Four of these rings, stacked, clamp the split sheet-metal blade rows of a vacuum pump by their rims and set the distance from one row to the next, which is 8 mm. Each blade sheet is 0.76 mm thick and 110.8 mm across and lies on the ring beneath, whose top is a collar 110.9 mm outside and 1.5 mm high; every ring must offer the same collar to the next, and the upper rings stand in a 114 mm bore. Inside spins a rotor with 107 mm blade tips, over which the ring is lowered, and whose tips grow 0.12 mm when warm and can move 0.15 mm sideways. The yearly need is 8,000.

Height matters most here, because errors add up through the stack and eat into the gaps between fixed and moving blades. The ring therefore bears on one thing only, the rim of the blade sheet. Its skirt reaches 1.3 mm down around the 1.5 mm collar of the ring below and stops 0.2 mm short.

The skirt's 111 mm bore leaves 0.05 mm a side on that collar, so each ring centres the next and also encloses the two loose halves of the sheet. The outside is 113.9 mm, an easy fit in the 114 mm bore.

A 108 mm bore leaves 0.5 mm around the blade tips. Warmth and sideways movement use 0.27 mm of it; a wider gap would only let more gas leak back.

The ring is turned from 6061 tube. The body is 2.95 mm thick and the skirt 1.45 mm, thin enough to distort in hard jaws, so it is held in soft ones.

The model, in OpenSCAD:

```openscad
// Lower spacer.

$fn = 360;

RING_PLAY = 0.1;
NECK_BORE = 114;
GAP = 1;
LOWER_ROW_HIGH = 3;
LOWER_STATOR_HIGH = 3;
STATOR_T = 0.76;
SPACER_BORE = 108;
REGISTER = 111;
REGISTER_H = 1.5;
SKIRT = 1.3;
SKIRT_CHAMFER = 0.3;
REGISTER_CHAMFER = 0.2;

// It bears on a stator's rim; its skirt centres on the ring below without bottoming.
module spacer_section(stator_high, row_high) {
    top = stator_high + row_high + 2 * GAP;
    outside = (NECK_BORE - RING_PLAY) / 2;
    bore = SPACER_BORE / 2;
    skirt_bore = REGISTER / 2;
    register = (REGISTER - RING_PLAY) / 2;

    polygon([
        [skirt_bore, -SKIRT + SKIRT_CHAMFER],
        [skirt_bore + SKIRT_CHAMFER, -SKIRT],
        [outside, -SKIRT],
        [outside, top - REGISTER_H],
        [register, top - REGISTER_H],
        [register, top - REGISTER_CHAMFER],
        [register - REGISTER_CHAMFER, top],
        [bore, top],
        [bore, STATOR_T],
        [skirt_bore, STATOR_T]
    ]);
}

rotate_extrude()
    spacer_section(LOWER_STATOR_HIGH, LOWER_ROW_HIGH);
```
